In a 600 V switch, an earthed steel lever swings a live copper blade through 90 degrees. This part joins the two and insulates them. Measure from the lever's axis and the blade's middle plane.

- Lever: 12 mm rod with a flat 3 mm from its axis, and 0.15 mm of play all round in its bearings. The part must slide along it freely.
- Blade: 3 mm thick, 74 x 36 mm, square to the lever, with a 16.8 mm centre hole. Its length is square to the lever's flat. It narrows to 20 mm at both ends, and these slanting edges are bevelled: 2.5 mm wide and 0.8 mm deep on the face towards the narrower cradle slot, 8.5 mm wide and 1.9 mm deep on the other. It must never come loose.
- Torque: 10 N m.
- Two open cradles hold the part lengthwise. One has a round-bottomed slot of 9.3 mm radius, its near face 4.8 mm from the middle plane; the other's slot has 10.3 mm radius, at 7.8 mm. Both are about 3.5 mm thick.
- A 50 N wave spring, 25 mm outside and 19.5 mm inside, sits before the wider cradle.
- If it is put in reversed, the fitter must notice.
- Room along the lever: 15 mm towards the narrower cradle slot, where the lever's flat can end, and 18 mm to the other side.
- Yearly need: 60,000.

Glass-filled flame-retardant nylon is injection moulded over the blade, so it grips the copper with no fasteners near live metal. Inside the blade's hole, 8.4 - 6.06 = 2.3 mm of solid nylon separates it from the lever.

A disc 41 mm across and 8 mm thick encloses the blade's 36 mm wide hub. From it, sleeves run out through the cradles, 12 and 14 mm from the middle plane, and lengthen the surface path from copper to steel. They are 17 and 19 mm across. The larger one also centres the wave spring. Put in reversed, it is only 9.5 - 9.3 = 0.2 mm too big for the narrower slot. That slot is open, and the play of lever and bore, 0.15 + 0.06 = 0.21 mm, lets the part ride up, so with the sleeves alone the fitter may not notice. The disc's face on the spring's side therefore has a raised ring 2.5 mm high, 32 mm inside and 38 mm outside. The right way round it has 7.4 - 4 - 2.5 = 0.9 mm to spare at its lowest point, where the cradle's draft has brought the near face from 7.8 to 7.4 mm; reversed, it strikes the nearer cradle, which leaves it only 0.8 mm. Before it could go in, the part would have to be pushed at least 2.5 - 0.8 = 1.7 mm along the lever against the 50 N spring, so the fitter notices.

The bore is D-shaped to match the lever's flat, with 0.06 mm of play so that it slides. Spread over its 26 mm length, 10 N m would press the flat's edge with about 43 MPa; the bore's draft draws this towards the middle, so it has to be tested. The bore opens by 0.5 degrees towards both ends, and the outside has draft too, so the mould can release it.

The model, in FreeCAD:

```python
"""Rotor."""

import math

import FreeCAD as App
import Part
from FreeCAD import Vector

SHAFT_D = 12
SHAFT_FLAT = 3
BYPASS_R, BYPASS_T, BYPASS_W, BYPASS_TIP, BEVEL_START = 37, 3, 36, 20, 5
BEVELS = [(1, 2.5, 0.8), (-1, 8.5, 1.9)]  # side, width, depth of the bevels on the blade's slanting edges
ROTOR_D, ROTOR_T, ROTOR_PLAY, SLEEVES = 41, 8, 0.06, [(1, 17, 12), (-1, 19, 14)]  # side, diameter, length from the middle plane
RING_D, RING_BORE, RING_H = 38, 32, 2.5  # on the spring's side; strikes the nearer cradle if the rotor is put in reversed


def polygon(points):
    """Face from its corners."""
    return Part.Face(Part.makePolygon([*points, points[0]]))


def tapered(d, length, taper, z, side):
    """Round boss from height z away from the middle, narrowing by taper degrees."""
    top = d / 2 - length * math.tan(math.radians(taper))
    return Part.makeCone(d / 2, top, length, Vector(0, 0, side * z), Vector(0, 0, side))


def bore_profile(z, grow):
    """Outline of the shaft with its flat, grown all round."""
    r = SHAFT_D / 2 + ROTOR_PLAY + grow
    x = SHAFT_FLAT + ROTOR_PLAY + grow
    y = math.sqrt(r**2 - x**2)
    a, b = Vector(x, y, z), Vector(x, -y, z)
    return Part.Wire([Part.Arc(a, Vector(-r, 0, z), b).toShape(), Part.makeLine(b, a)])


def mirrored(half):
    """Both halves of a run of corners that is symmetric about x = 0."""
    return [*half, *[(-x, *rest) for x, *rest in reversed(half)]]


BYPASS_EDGE = ((6, BYPASS_W / 2), (BYPASS_R, BYPASS_TIP / 2))
BYPASS_EDGES = [(*[Vector(sx * x, sy * y, 0) for x, y in BYPASS_EDGE], -sx * sy) for sx in (1, -1) for sy in (1, -1)]  # from, to, 1 if the metal lies to the left


def bypass_blank():
    (x0, y0), (x1, y1) = BYPASS_EDGE
    corners = mirrored([(x0, -y0), (x1, -y1), (x1, y1), (x0, y0)])
    blank = polygon([Vector(x, y, -BYPASS_T / 2) for x, y in corners]).extrude(Vector(0, 0, BYPASS_T))
    for corner_x, r in ((x0, 10), (x1, 2.5)):
        upright = [
            e for e in blank.Edges
            if abs(e.CenterOfMass.z) < 0.001 and abs(abs(e.CenterOfMass.x) - corner_x) < 0.001
        ]
        blank = blank.makeFillet(r, upright)
    return blank.cut(Part.makeCylinder(SHAFT_D / 2 + 2.4, BYPASS_T + 2, Vector(0, 0, -BYPASS_T / 2 - 1)))


def make_bypass_blade():
    blade = bypass_blank()
    for start, end, left in BYPASS_EDGES:  # bevels on all four slanting edges
        along = (end - start).normalize()
        across = Vector(0, 0, 1).cross(along)
        origin = start + along * BEVEL_START
        for side, width, depth in BEVELS:
            face, land = side * BYPASS_T / 2, side * (BYPASS_T / 2 - depth)
            profile = [(-left, land), (0, land), (left * width, face), (-left, face)]
            bevel = polygon([origin + across * u + Vector(0, 0, v) for u, v in profile])
            blade = blade.cut(bevel.extrude(along * BYPASS_R))
    return blade


halves = []
for side, d, length in SLEEVES:
    disc = tapered(ROTOR_D, ROTOR_T / 2, 1, 0, side)
    sleeve = tapered(d, length - ROTOR_T / 2, 0.6, ROTOR_T / 2, side)
    # keyed on the lever's flat, and free to float along it
    grow = length * math.tan(math.radians(0.5))
    bore = Part.makeLoft([bore_profile(0, 0), bore_profile(side * length, grow)], True, True)
    halves.append(disc.fuse(sleeve).removeSplitter().cut(bore))

ring = tapered(RING_D, RING_H, 0.6, ROTOR_T / 2, -1).cut(tapered(RING_BORE, RING_H, -0.6, ROTOR_T / 2, -1))
rotor = halves[0].fuse(halves[1]).fuse(ring).removeSplitter()
result = rotor.cut(make_bypass_blade()).removeSplitter()
Part.show(result)
```
